Design the swinging carrier for the lifting cylinder of a small wooden arm. It hangs between two posts, 40 mm apart, on a fixed 4 mm wooden shaft, and swings about 20° as the cylinder works.

Datum is the shaft's axis, with x along the cylinder towards its plunger. The cylinder is a syringe barrel, 17.4 mm in diameter, from x = −35 to 42. Its last 2 mm are a flange, 30 × 20 mm. The barrel's axis runs 13 mm to one side of the shaft's.

Two spring clips hold the barrel. They are 8.5 mm wide, centred at x = −29 and 35.75, and want a flat seat 18 mm from the barrel's axis; each takes a 2.9 × 9.5 mm screw. The running bearings are bought screw eyes, thread 2.2 × 7 mm, with the eye's centre 5 mm off the wood. The plunger works with 10 N either way.

Yearly quantity is 3,000, at low cost.

Clips and eyes can share one face: a seat 18 mm from the barrel's axis lies 5 mm from the shaft, exactly the height of the eyes. A plain plywood strip, 75 × 39 × 10 mm, is then enough, and it is only sawn and drilled.

At 39 mm it has 0.5 mm of play to each post. It runs from x = −35 to 40. The rear clip ends flush with the wood, and the barrel's flange stands just beyond it, so under pressure the flange bears on the clip.

The eyes stand at x = 0, 13 mm each side of the middle. That wide stance keeps the piece from twisting on the shaft. The shaft passes under the barrel with 18 − 8.7 − 7 = 2.3 mm to spare. Eye pilots are 1.5 mm and 7.5 mm deep, so the 7 mm threads do not bottom. The clip screws get 2 mm pilots, drilled through.

CAD program (OpenSCAD, mm):

```openscad
// Rocker. The seat for clips and eyes is z = 0, facing up; the shaft's axis lies along y at x = 0, z = 5.

$fn = 96;
eps = 0.01;

STRIP_W = 40;
STRIP_T = 10;
BOOM_W = STRIP_W - 1; // the rocker's width: it runs free between the posts
PILOT = 2;
PILOT_EYE = 1.5;
EYE_Y = 13;
EYE_PILOT_DEPTH = 7.5;
ROCKER_L = 75;
ROCKER_HEAD = 35;
LIFT_BARREL_X = -35;
LIFT_CLIP_X = -29;
BARREL_L = 77;
FLANGE_T = 2;
SYRINGE_CLIP_W = 8.5;
CLIP_AT_FLANGE = BARREL_L - FLANGE_T - SYRINGE_CLIP_W / 2; // from the barrel's front
ROCKER_CLIPS = [[LIFT_CLIP_X, 0], [LIFT_BARREL_X + CLIP_AT_FLANGE, 0]];
EYES = [[0, -EYE_Y], [0, EYE_Y]];

// a hole from the seat down
module hole(d, depth) {
    translate([0, 0, -depth])
        cylinder(d = d, h = depth + eps);
}

module rocker() {
    difference() {
        translate([-ROCKER_HEAD, -BOOM_W / 2, -STRIP_T])
            cube([ROCKER_L, BOOM_W, STRIP_T]);
        for (p = ROCKER_CLIPS)
            translate(p) hole(PILOT, STRIP_T + eps);
        for (p = EYES)
            translate(p) hole(PILOT_EYE, EYE_PILOT_DEPTH);
    }
}

rocker();
```
